A belt-driven hydraulic pump hangs its shaft through the floor plate of a mulcher's engine bay, and this part carries the pump and lets fitters tension the belt. The datum is the pump shaft's axis. The pump has an SAE A flange: an 82.55 mm pilot and two M10 bolts 53.2 mm to left and right. The floor has M8 threads at 70 mm to either side and 50 mm ahead and behind, and an opening of 144 x 64 mm. The driving shaft is 152 mm to one side and 258 mm ahead; its distance must be adjustable by 12 mm either way. An upright wall stands 117 mm behind. A lug 8 mm thick is welded to this part's rear edge, and an M10 bolt from it through the wall draws the pump back. Ahead and to the left a service cover, 3 mm thick, lies on the floor; its edge is 88 mm ahead of the datum, and it comes off for a belt change. On the pump's top a hose elbow with a swivel nut points to the right; its ferrule meets the engine's air cleaner when the pump has gone 10 mm forward. The pump weighs 19 kg and the belt pulls with about 1.2 kN. The bay is oily and shakes. 120 are needed a year.

The belt can be tightened by a further idler or by moving the pump. Moving the pump saves a wheel and its bearing, so this is a sliding plate. Four slots, 9 mm wide, run fore and aft and allow 18 mm either way. As the belt runs aslant, the shaft distance changes by 18 x 258 / 299 = 15.5 mm, more than the 12 asked. Forward, though, the plate meets the service cover after 88 - 80 = 8 mm, which gives only 8 x 258 / 299 = 6.9 mm. The cover must come off before the pump is pushed further forward to slip a belt on. Even then the hose elbow meets the air cleaner after 10 mm, or 10 x 258 / 299 = 8.6 mm of shaft distance, and the 12 asked takes 12 x 299 / 258 = 13.9 mm. So the elbow's nut must be slackened too, and the elbow turned some 30 degrees to the rear.

I laser-cut it from S355, 190 x 160 mm, and zinc-plate it, because paint would scrape off under the sliding faces. It is 10 mm thick so that the pump's M10 bolts get a full diameter of thread in the plate itself, with no nuts beneath. The pilot hole is 82.9 mm, 0.35 mm over the pump's spigot.

The slots end 7.5 mm from the plate's edges. At its rearmost place the plate is still 19 mm from the wall, and the lug on its edge 11 mm.

CAD program (CadQuery, mm):

```python
"""Pump base."""

import cadquery as cq

CLEAR = {3: 3.4, 4: 4.5, 5: 5.5, 6: 6.6, 8: 9, 10: 11, 12: 13.5, 16: 17}  # clearance holes
PUMP_PILOT = 82.55
PUMP_BOLTS = 106.4
PUMP_BASE = (190, 160)
PUMP_BASE_T = 10
PUMP_BASE_BOLTS = (140, 100)
PUMP_BASE_SLOT = 36


base = (
    cq.Workplane("XY")
    .box(*PUMP_BASE, PUMP_BASE_T, centered=(True, True, False))
    .edges("|Z")
    .fillet(12)
    .faces(">Z")
    .workplane()
    .hole(PUMP_PILOT + 0.35)
    .pushPoints([(PUMP_BOLTS / 2, 0), (-PUMP_BOLTS / 2, 0)])
    .hole(10)
    .rarray(*PUMP_BASE_BOLTS, 2, 2)  # the belt is tightened along these
    .slot2D(PUMP_BASE_SLOT + CLEAR[8], CLEAR[8], 90)
    .cutThruAll()
)

result = base
```
